We need a guard over the left drive wheel of a robotic mower, 20,000 a year. It stays fixed while the outer shell beside it slides 14 mm rearward in a bump.

Measure from the mower's middle plane (x, outward) and the axle's centre (y rearward, z up), in mm. The wheel has a radius of 110 and spans x 195 to 235. Two seats on the fixed inner cover lie at x 173, y −8 and 22, z 115. Each has a spigot 6.6 across and 1.2 high and takes a 4.2 screw from above. The shell's side stands at x 215 at axle height and leans in by 7 degrees, and from z 97 up by about 21 degrees, to x 192 at z 125. Its wheel arch has a radius of 128 about a point 1 ahead of the axle. The shell's lower edge lies at z −51 ahead of the wheel and z 38 behind it; end level with it. Stay within x 240.

Expect sun, wet grass and knocks, but no steady load.

ASA keeps its colour in sunlight, and moulding gives the curved form in one shot from an open-and-shut mould.

The arch has an outer radius of 124 and a 3.5 mm wall. Its opening has a radius of 113, which leaves 3 mm round the tyre. The outer face stands at x 240, clear of the tyre's side.

The fender has to reach its screws through the shell's arch, which moves. A tongue does this, from y −22 to 70 at its foot. It sits rearward of centre because the shell moves rearward: with the shell at its stop, the arch still passes about 1 mm above the tongue's front corner. A tongue that began at y −60 would be hit.

Outside, the fender stands 1.5 mm off the shell's side, and a 4 mm bead along its root covers the gap to the shell's arch to within about 1 mm. Ahead of the wheel the bead ends at z −24, and from there down a gap of 6 to 7 mm shows. Two bosses fit over the spigots, with 2.5 mm of plastic between the spigot's recess and the screw head.

The model, in CadQuery:

```python
"""Left fender. It is screwed to the chassis and stays clear of the tyre, while the shell slides by. Here z counts from the lawn, 110 below the axle's centre."""

import math
import cadquery as cq

SKIRT_Z, SIDE_X, SIDE_LEAN = 59, 221, 7  # lower edge, half width there, lean of the sides
TAIL_Z = 148  # lower edge behind the wheels
STATIONS = [((-517, 40), (98, -504, 40), (162, -482, 40), (-453, 40), 2, 11),
            ((-515, 72), (99, -502, 72), (162, -478, 70), (-452, 68), 2, 11),
            ((-510, 102), (102, -496, 102), (161, -468, 98), (-450, 95), 2, 11),
            ((-494, 134), (108, -480, 133), (160, -452, 126), (-443, 120), 2, 11),
            ((-468, 164), (118, -458, 162), (160, -432, 151), (-427, 141), 2, 11),
            ((-434, 192), (130, -425, 187), (163, -403, 172), (-400, 157), 2, 10),
            ((-390, 215), (141, -381, 211), (168, -365, 191), (-359, 168), 2, 8),
            ((-340, 233), (148, -334, 229), (175, -322, 206), (-312, 177), 2, 6),
            ((-270, 246), (156, -266, 243), (183, -260, 219), (-255, 186), 1, 3),
            ((-170, 254), (161, -168, 251), (190, -165, 228), (-165, 196), 1, 1),
            ((-40, 256), (164, -40, 254), (193, -40, 233), (-40, 204), 1, 0),
            ((70, 255), (168, 70, 253), (192, 70, 235), (70, 207), 1, 0),
            ((190, 252), (173, 190, 251), (190, 190, 235), (190, 207), 1, 0)]
FENDER_R, FENDER_X, FENDER_LIP, FENDER_EDGE, FENDER_BEAD, FENDER_GAP = 124, 240, 3, 7, 4, 1.5
FENDER_OPEN_R, FENDER_LEAN, FENDER_STEP = 113, 0.7, (98, 86)
FENDER_WALL, TONGUE_X, TONGUE_Y = 3.5, 162, (-22, 70)  # the tongue reaches in under the shell
FENDER_SCREWS, FENDER_SEAT_Z, FENDER_FOOT = [(173, -8), (173, 22)], 225, 4
AXLE_Z = 110
SHUT_OFF = 3  # lean of an edge along which the halves of a mould shut on each other


def slope(degrees):
    return math.tan(math.radians(degrees))


def post(d, z0, z1, draft):
    """A round post or hole, d across at z0, that narrows down toward z1."""
    high = z0 - z1
    cone = cq.Solid.makeCone(d / 2 - high * slope(draft), d / 2, high, cq.Vector(0, 0, z1))
    return cq.Workplane(obj=cone)


def across(points, x0, x1):
    """A section of (y, z) points, extruded from x0 to x1."""
    return cq.Workplane("YZ", origin=(x0, 0, 0)).polyline(points).close().extrude(x1 - x0)


def along(points, y0, y1):
    """A section of (x, z) points, extruded from y0 to y1."""
    return cq.Workplane("XZ", origin=(0, y0, 0)).polyline(points).close().extrude(y0 - y1)


def side_x(z):
    return SIDE_X - (z - SKIRT_Z) * slope(SIDE_LEAN)


def arch(r, x0, x1, spread=0.6):
    """A wheel arch of radius r from x0 to x1; its legs spread for the draft."""
    a, low = math.radians(spread), 40
    side, high, foot = r * math.cos(a), AXLE_Z + r * math.sin(a), r / math.cos(a) + (AXLE_Z - low) * math.tan(a)
    return (
        cq.Workplane("YZ", origin=(x0, 0, 0))
        .moveTo(-foot, low)
        .lineTo(-side, high)
        .threePointArc((0, AXLE_Z + r), (side, high))
        .lineTo(foot, low)
        .close()
        .extrude(x1 - x0)
    )


def under_edge(wheel_way):
    """All that lies under the lower edge of shell and fenders."""
    under = across([(-700, 0), (-700, SKIRT_Z), (0, SKIRT_Z), (5, TAIL_Z), (300, TAIL_Z), (300, 0)], -400, 400)
    return under.union(wheel_way)


def flank_x(z, out):
    """The shell's side over the wheel, so far outside it."""
    _, _, (valley_x, _, valley_z), (_, cheek_z), *_ = STATIONS[-2]
    return out + (side_x(z) if z < cheek_z else side_x(cheek_z) + (valley_x - side_x(cheek_z)) * (z - cheek_z) / (valley_z - cheek_z))


def flank(out, low=40):
    return [(flank_x(z, out), z) for z in (low, STATIONS[-2][3][1], 250)]


def fender_form(inset):
    x, lean = FENDER_X - min(inset, FENDER_LIP), slope(FENDER_LEAN)
    inboard = along([(0, 0), (x + SKIRT_Z * lean, 0), (x - (250 - SKIRT_Z) * lean, 250), (0, 250)], -150, 150)
    return (
        arch(FENDER_R - inset, TONGUE_X - 40, FENDER_X + 10)
        .intersect(inboard)
        .faces(">X")
        .edges("not <Z")
        .fillet(FENDER_EDGE - inset)
    )


def fender_foot():
    """The underside of the bead where it runs out to the fender's edge, as (x, z)."""
    high, low = FENDER_STEP
    return [(flank_x(high, FENDER_GAP), high), (FENDER_X - FENDER_EDGE - 0.6, low)]


def fender_heel(low):
    """The line that runs on from the bead's foot down to low, where the recess under it ends, as (x, z)."""
    x, z = fender_foot()[1]
    return [(x, z), (x + (z - low) * slope(SHUT_OFF), low)]


def tongue_way():
    """The room between the tongue's two sides, which open upward"""
    (first, last), spread = TONGUE_Y, 50 * slope(SHUT_OFF)
    return across([(first, 200), (last, 200), (last + spread, 250), (first - spread, 250)], 0, FENDER_X)


def fender_bead():
    """The bead along the fender's root."""
    (x0, z0), (x1, z1) = fender_foot()
    root = lambda y: flank_x(AXLE_Z + math.sqrt(FENDER_R ** 2 - y ** 2), FENDER_GAP + 0.15)
    first, last = TONGUE_Y
    bead = along([(x0 - 9, z0 + 9 * (z0 - z1) / (x1 - x0)), (x1, z1), (x1, z1 + 5), *flank(FENDER_GAP + FENDER_BEAD, z0 + 2), (TONGUE_X, 250)], -150, 150)
    bead = bead.intersect(arch(FENDER_R + FENDER_BEAD, TONGUE_X, FENDER_X))
    points = [(0, first - 3, 200), *[(root(y), y, 200) for y in (first - 3, 0, last / 2, last + 3)], (0, last + 3, 200)]
    face = cq.Face.makeFromWires(cq.Wire.makePolygon([cq.Vector(*p) for p in points], close=True))
    inboard = cq.Workplane(obj=cq.Solid.extrudeLinear(face, cq.Vector(50 * slope(0.7), 0, 50)))
    return bead.cut(inboard.intersect(tongue_way()))


def fender_room():
    """The inside, less the bosses and their ribs, and the recess under the bead's foot"""
    x0, z0 = fender_foot()[0]
    recess = across([(-150, z0 + 1), (-FENDER_R - 0.1, z0 + 1), (0.6 - FENDER_R, 40), (-150, 40)], x0 - 5, FENDER_X)
    recess = recess.intersect(along([(x0 - 5, 40), (x0 - 5, z0), (x0, z0), *fender_heel(40)], -150, 0))

    boss = post(15.4, FENDER_SEAT_Z + 8, FENDER_SEAT_Z, 1)
    rib = cq.Workplane("XY", origin=(12, 0, FENDER_SEAT_Z + 8)).rect(14, 2.6).extrude(-8, taper=1)
    spigot = cq.Workplane("XY", origin=(0, 0, FENDER_SEAT_Z)).circle(6.8 / 2).extrude(1.5)  # for the spigot on the cover
    room = fender_form(FENDER_WALL)
    for x, y in FENDER_SCREWS:
        room = (
            room.cut(boss.translate((x, y, 0)))
            .cut(rib.translate((x, y, 0)))
            .union(spigot.translate((x, y, 0)))
        )
    return room.union(under_edge(arch(FENDER_OPEN_R, 190, 400, spread=SHUT_OFF))).union(recess)


# the tongue's end, with its draft
r = FENDER_R - FENDER_WALL
tongue_end = (
    cq.Workplane("XZ", origin=(0, 0, AXLE_Z))
    .polyline([(-1, 0), (-1, -r - 60), (TONGUE_X + 60 * slope(0.8), -r - 60), (TONGUE_X - 60 * slope(0.8), 60 - r), (TONGUE_X, 0)])
    .close()
    .revolve(360, (0, 0), (1, 0))
)
bounds = (
    tongue_way()
    .cut(tongue_end)
    .union(along([*flank(FENDER_GAP), (FENDER_X + 10, 250), (FENDER_X + 10, 40)], -150, 150))
)

fender = fender_form(0).union(fender_bead()).intersect(bounds).cut(fender_room())
head = post(9.8, FENDER_SEAT_Z + 12, FENDER_SEAT_Z + FENDER_FOOT, 1)
shank = cq.Workplane("XY", origin=(0, 0, FENDER_SEAT_Z)).circle(4.6 / 2).extrude(FENDER_FOOT)
for x, y in FENDER_SCREWS:
    fender = fender.cut(head.translate((x, y, 0))).cut(shank.translate((x, y, 0)))

result = fender
```
